Spilled fat and wiping water on the flat steel deck of a doner machine must be held back from the foot of the frame behind it. The barrier stands across the deck with its middle 580 mm behind the deck's front edge, and the frame's base plate begins 83 mm further back; it has to cover 880 mm from side to side. It sees only a cloth, a scraper and the odd knock, on a deck of 1.5 mm stainless sheet, and 150 are needed a year.

A low dam is enough, because the deck is wiped and never flooded. I take 20 x 15 mm rectangular tube with a 1.5 mm wall, in 304 like the deck so that it can be welded down without a corrosion couple. It is sawn to 877 mm, and closing its ends is the only other work.

The tube lies on its 20 mm side. That gives a wide foot for the weld and a height of 15 mm, which a cloth still passes over easily. A folded angle would also hold fat back, but it leaves a raw edge standing up where hands wipe; the tube's corners are rounded. With open ends, though, it lets fat and water run into a bore of 17 x 12 mm, 880 mm long, which no cloth can wipe out. So a 20 x 15 mm plate of 1.5 mm 304 sheet shuts each end, welded tight all round and ground smooth; with the two plates, the 877 mm tube makes a bar 880 mm long.

The model, in build123d:

```python
"""Drip bar, drawn standing on its left end: on the deck, z runs to the right, y to the rear, and x is upright."""

from build123d import *

BRACE_WALL = 1.5
DRIP_BAR = ((-1085, -205), 450, 20, 15)  # its ends from side to side; its middle, from a point 130 behind the deck's front edge; width; height
CUT = Mode.SUBTRACT


def around(middle, width):
    return middle - width / 2, middle + width / 2


def outline(points):
    """A polygon; a point's third number rounds that corner."""
    with BuildSketch() as sketch:
        Polygon(*[p[:2] for p in points], align=None)
        for x, y, radius in (p for p in points if len(p) > 2 and p[2]):
            fillet(sketch.vertices().sort_by_distance((x, y, 0))[0], radius)
    return sketch.sketch


def oblong(x, y, radius=0):
    return [(x[0], y[0], radius), (x[1], y[0], radius), (x[1], y[1], radius), (x[0], y[1], radius)]


def pad(plane, points, amount, mode=Mode.ADD):
    extrude(plane * outline(points), amount, dir=plane.z_dir, mode=mode)


def box_tube(w, h, wall, length):
    """Hollow section along z, from 0."""
    pad(Plane.XY, oblong(around(0, w), around(0, h), 1.5 * wall), length)
    pad(Plane.XY, oblong(around(0, w - 2 * wall), around(0, h - 2 * wall), 0.5 * wall), length, CUT)


(x0, x1), _, w, h = DRIP_BAR
with BuildPart() as bar:
    box_tube(h, w, BRACE_WALL, x1 - x0)
    for z in (0, x1 - x0 - BRACE_WALL):  # end plates, welded tight and ground smooth; the tube between them is sawn shorter by both
        pad(Plane.XY.offset(z), oblong(around(0, h), around(0, w), 1.5 * BRACE_WALL), BRACE_WALL)

result = bar.part
```
